- Job: keep hose water and mud out of a mower's chassis where a wheel's gear motor passes through the wall.
- Datum: the motor's axis.
- On one side lies a flat flange, 52 mm square with 6 mm corners. Four round collars stand on it at x, y = ±20, 7.4 mm across and 0.8 mm high; they meet the other side and fix the gap at 0.8 mm.
- On the other side lies a flat ring, 43.7 mm inside and 49.4 mm outside, with a screw boss of 8.5 mm under each collar. The screw holes are blind.
- The gearbox, 42 mm across, passes through the middle.
- The joint is static and is opened only for repair.
- Outdoors, 0 to 40 °C, IP55.
- 40,000 pieces a year.

The gap is fixed at 0.8 mm, so the thickness sets the squeeze. Sheet of 1 mm is pressed by a fifth, enough to seal on moulded faces without bending the flange between its screws.

EPDM stands water and weather for years. A flat part with no moulded features needs only a steel-rule die.

The outline follows the flange, which gives the fitter an edge to line it up by. The middle hole is 43 mm: it clears the gearbox by 0.5 mm all round and still covers the sealing ring to its inner edge. The collar holes are 7.8 mm, 0.2 mm clear all round, so that no rubber is caught under a collar and holds the joint open. That leaves 2.1 mm of rubber round each corner, and the collars keep the gasket in place while the unit is offered up. The screws need no sealing, as their holes are blind.

CAD program (FreeCAD, mm):

```python
"""Drive gasket."""

import FreeCAD as App
import Part
from FreeCAD import Vector

DRIVE_GASKET = 1
DRIVE_COLLAR = (7.4, 0.8)  # round each screw; they set the gasket's squeeze to a fifth
GEARBOX_D = 42
DRIVE_SCREW, DRIVE_FLANGE = 20, 26  # half pitch of the four screws, half width of the flange
DRIVE_SCREWS = [(a * DRIVE_SCREW, b * DRIVE_SCREW) for a in (1, -1) for b in (1, -1)]

gasket = Part.makeBox(2 * DRIVE_FLANGE, 2 * DRIVE_FLANGE, DRIVE_GASKET, Vector(-DRIVE_FLANGE, -DRIVE_FLANGE, 0))
corners = [e for e in gasket.Edges if abs(e.CenterOfMass.z - DRIVE_GASKET / 2) < 1e-6]
gasket = gasket.makeFillet(6, corners)

holes = [Part.makeCylinder(GEARBOX_D / 2 + 0.5, DRIVE_GASKET + 2, Vector(0, 0, -1))]
for x, y in DRIVE_SCREWS:
    holes.append(Part.makeCylinder(DRIVE_COLLAR[0] / 2 + 0.2, DRIVE_GASKET + 2, Vector(x, y, -1)))
gasket = gasket.cut(holes)

result = gasket
Part.show(result)
```
